- Job: driven wheel of a 6.8 kg robot mower, outdoors in wet grass. 40,000 a year.
- Datum: the wheel's axis; z = 0 at its inner face, z outward.
- Torque comes through a steel hub that the wheel grips: a hexagon 14 across flats from z 7 to 19.7, with a flange 19 across from z 7 to 9. Peak 4 N m.
- An 18 mm washer and an M6 locknut press on the hub's outer end and need a socket.
- A rubber tread bonds round the outside: its bore is 171 mm at z 0, 170 at z 29.5, then 162 out to z 32.
- Behind the wheel, a seal housing 24 across reaches z 5.5, and screw heads on a 35 mm circle reach z 0.5.
- A cover snaps on from outside with five legs, 2 thick, at radius 26.4 to 28.4. They are 9 wide at z 27 and taper to 6.4 at their tips, at z 2.5; in the web they are about 7 wide. They hook under an edge at about z 6.8.
- Worst load: the whole weight, 67 N, on one wheel.

The wheel has to carry 4 N m from a small steel hexagon out to a 171 mm tread, and stay light. I mould it in PP-GF30 over the hub. The plastic grips the six flats between the flange and the washer, and ends 0.2 mm short of the hub's outer face, so the nut clamps only steel.

A dished web runs from the centre to the barrel, with walls of 3.4 to 4 mm. Five spokes stand on it, hollow from behind, so that they don't sink as they cool. The centre is folded: a socket well of about 23 mm for the nut, an outer wall round it, and five 2 mm ribs between. From behind, this leaves room for the seal housing and the screw heads.

Five slots through the web take the cover's legs, and the web's underside is the edge that they hook under. Near the outer face the barrel steps down from 170 to 162 mm, which keeps the tread from creeping inward.

The part in FreeCAD (millimetres):

```python
"""Wheel."""

import math
import FreeCAD as App
import Part
from FreeCAD import Vector


def tan(degrees):
    return math.tan(math.radians(degrees))


def turn(shape, degrees):
    return shape.rotated(Vector(0, 0, 0), Vector(0, 0, 1), degrees)


def turned(profile):
    """The solid of revolution of an outline of (radius, height)."""
    points = [Vector(r, 0, z) for r, z in profile]
    face = Part.Face(Part.makePolygon(points + points[:1]))
    return face.revolve(Vector(0, 0, 0), Vector(0, 0, 1), 360)


def frame(x0, x1, y0, y1, z, grow=0.0):
    """A level rectangle, grown all round."""
    x0, x1, y0, y1 = x0 - grow, x1 + grow, y0 - grow, y1 + grow
    return Part.makePolygon([Vector(x0, y0, z), Vector(x1, y0, z), Vector(x1, y1, z), Vector(x0, y1, z), Vector(x0, y0, z)])


def pad(x0, x1, y0, y1, root, tip, draft=1.0, grow=0.0):
    """A block with these sizes at its root, and narrower toward its tip."""
    return Part.makeLoft([frame(x0, x1, y0, y1, root, grow), frame(x0, x1, y0, y1, tip, grow - abs(tip - root) * tan(draft))], True, True)


def around(shape, count, first=0.0):
    return [turn(shape, first + 360 * k / count) for k in range(count)]


def blended(points, blends):
    """A closed outline; each corner is blended over the length given for it."""
    count, edges = len(points), []

    def foot(k, m):
        k, m = k % count, m % count
        side = points[m] - points[k]
        reach = min(blends[k], 0.45 * side.Length)
        return points[k] + side.normalize() * reach

    for k in range(count):
        if blends[k] != 0:
            curve = Part.BezierCurve()
            curve.setPoles([foot(k, k - 1), points[k], foot(k, k + 1)])
            edges.append(curve.toShape())
        edges.append(Part.LineSegment(foot(k, k + 1), foot(k + 1, k)).toShape())
    return Part.Wire(edges)


WHEEL_W = 34
RIM_R = 81
BARREL_R = 85.5
SPOKES = 5
HUB_IN = 7
HUB_OUT = 19.5
HUB_WEB = 3.5
CORE_HEX, CORE_FLANGE, CORE_TOP = 14, (19, 2), HUB_OUT + 0.2
DISH = [(25, 9), (76, 31)]
SPOKE_CROWN = [(12, 24), (50, 33), (80, 31.6)]
SPOKE_ROOT, SPOKE_TIP, SPOKE_END = 11, 7, 73
LEG_R = 26.4
LEG_T = 2
LEG_W = 9
LEG_TAPER = 3
COVER_FOOT = 27


def crown(lift, low=0):
    """The round body under the spokes' arched tops."""
    (r0, z0), (r1, z1), (r2, z2) = SPOKE_CROWN
    arc = Part.Arc(Vector(r0, 0, z0 + lift), Vector(r1, 0, z1 + lift), Vector(r2, 0, z2 + lift)).toShape()
    sides = Part.makePolygon([Vector(r2, 0, z2 + lift), Vector(r2, 0, low), Vector(r0, 0, low), Vector(r0, 0, z0 + lift)])
    face = Part.Face(Part.Wire([arc, *sides.Edges]))
    return turn(face.revolve(Vector(0, 0, 0), Vector(0, 0, 1), 360), 180)


def spoke(inset, start, draft=4):
    """One spoke's outline along +x, narrower by an inset."""
    def outline(z):
        g = (30 - z) * tan(draft) - inset
        return blended([Vector(start, -SPOKE_ROOT - g, z), Vector(SPOKE_END + g, -SPOKE_TIP - g, z), Vector(SPOKE_END + g, SPOKE_TIP + g, z), Vector(start, SPOKE_ROOT + g, z)], [0, 5.5 - inset / 2, 5.5 - inset / 2, 0])
    return Part.makeLoft([outline(4), outline(38)], True, True)


def leg_slots():
    band = turn(turned([(LEG_R - 1, 3), (LEG_R + LEG_T + 0.2, 3), (LEG_R + LEG_T + 0.6, 36), (LEG_R - 1.35, 36)]), 180)
    slot = band.common(pad(20, 32, -LEG_W / 2, LEG_W / 2, COVER_FOOT, 2, LEG_TAPER, 0.4))
    return around(slot, SPOKES, 180 / SPOKES)


def hub_hole():
    """The hexagonal seat of the wheel hub, with round corners."""
    r = CORE_HEX / 2 / math.cos(math.pi / 6)
    points = [Vector(r * math.cos(k * math.pi / 3), r * math.sin(k * math.pi / 3), HUB_IN) for k in range(6)]
    body = Part.Face(Part.makePolygon(points + points[:1])).extrude(Vector(0, 0, CORE_TOP - HUB_IN))
    return body.makeFillet(1, [e for e in body.Edges if e.BoundBox.ZLength > 1])


def make_wheel():
    (r0, z0), (r1, z1) = DISH
    foot, web = HUB_IN + CORE_FLANGE[1], HUB_OUT - HUB_WEB

    # the room behind the wheel: a groove round the hub, the dish and the hollow spokes
    groove = turn(turned([(10.8, -1), (11.2, web), (14.6, web), (14.9, 22.6), (17, -1)]), 180)
    room = turned([(16, -1), (14.9, 22.6), (21.2, 22.6), (21.7, z0 - 3.4), (r0 + 0.8, z0 - 3.4), (r1 - 1, 26.2), (BARREL_R - 4, 26.2), (BARREL_R - 3.4, -1)])
    room = room.fuse([groove, *around(spoke(3, 18).common(crown(-3.2)), SPOKES)])
    rib = pad(10, 23.5, -1, 1, 24, foot + 0.5, 0.6)
    room = room.cut(around(rib, SPOKES, 180 / SPOKES))

    wheel = turned([(0, foot), (13, foot), (13, 0), (BARREL_R, 0), (BARREL_R - 0.5, 29.5), (RIM_R, 29.5), (RIM_R - 0.2, WHEEL_W - 1), (RIM_R - 1, WHEEL_W), (78, WHEEL_W), (77.2, WHEEL_W - 1), (77, z1),
                    (r1, z1), (r0, z0), (r0 - 0.6, 26), (11.7, 26), (11.5, HUB_OUT), (0, HUB_OUT)])
    middle = turn(Part.makeCylinder(r0 - 2, 40), 180)
    wheel = wheel.fuse(around(spoke(0, 18).common(crown(0, 5)).cut(middle), SPOKES))
    wheel = wheel.cut(room)
    wheel = wheel.cut(hub_hole())
    wheel = wheel.cut(leg_slots())
    return wheel.Solids[0]


result = make_wheel()
Part.show(result)
```
